A rod stirrer of about 80 g hangs by its ground joint (ISO 383 size 14: 14.5 mm at the wide end, taper 1:10) in a plastic tool holder, and users pull it out to clean it. This part lines the holder's hole and gives the joint its seat. The hole is 17 mm in diameter and leans 7° through a holder 16 mm thick; at the holder's top face a neighbouring nozzle comes within 9.9 mm of the hole's axis. The part must stay put when the stirrer is pulled, and be replaceable when worn. It is wetted by dilute acid and alkali over every sample; 400 are made a year.

The sleeve has to stay while the stirrer leaves, so it snaps in: a collar of 19 above the holder and a barb of 17.7 below. The collar passes the nozzle by 0.4 mm.

Because the hole leans, the holder is longer along the sleeve than it is thick, and collar and barb each meet it at one point of their rims: 16 / cos 7° + (19 + 17.7) / 2 × tan 7° = 18.37 mm from the one point to the other. The waist between collar and barb is 18.5, so the barb just springs out, with 0.13 to spare. At 17.06 the waist is a light press in the hole.

Inside, the taper runs from 14.5 at the top to 12.8 over 17 mm, then goes on straight, so the cone wedges before it meets any step.

Polypropylene stands the acids and alkalis, and gives enough for the barb to pass. The wall is about 1.4 mm at the top of the waist. Turning from rod bores the taper true to the outside.

The part in CadQuery (millimetres):

```python
"""Stirrer sleeve."""

import cadquery as cq

JOINT_D, JOINT_L, SLEEVE_D = 14.5, 17, 17  # ISO 383 ground joint 14, taper 1 in 10
SLEEVE_TOP, SLEEVE_END, SLEEVE_WAIST, SLEEVE_BARB = 2.7, -19.5, (-17.3, 1.2), 0.35  # a collar above the holder and a barb under it
SLEEVE_PROFILE = [
    (JOINT_D / 2 - JOINT_L / 20, SLEEVE_END),
    (SLEEVE_D / 2 - 0.3, SLEEVE_END),
    (SLEEVE_D / 2 + SLEEVE_BARB, SLEEVE_WAIST[0] - 0.4),
    (SLEEVE_D / 2 + SLEEVE_BARB, SLEEVE_WAIST[0]),
    *((SLEEVE_D / 2 + 0.03, z) for z in SLEEVE_WAIST),
    (SLEEVE_D / 2 + 1, SLEEVE_WAIST[1]),
    (SLEEVE_D / 2 + 1, SLEEVE_TOP),
    (JOINT_D / 2, SLEEVE_TOP),
    (JOINT_D / 2 - JOINT_L / 20, SLEEVE_TOP - JOINT_L),
]

result = cq.Workplane("XZ").polyline(SLEEVE_PROFILE).close().revolve(360, (0, 0, 0), (0, 1, 0))
```
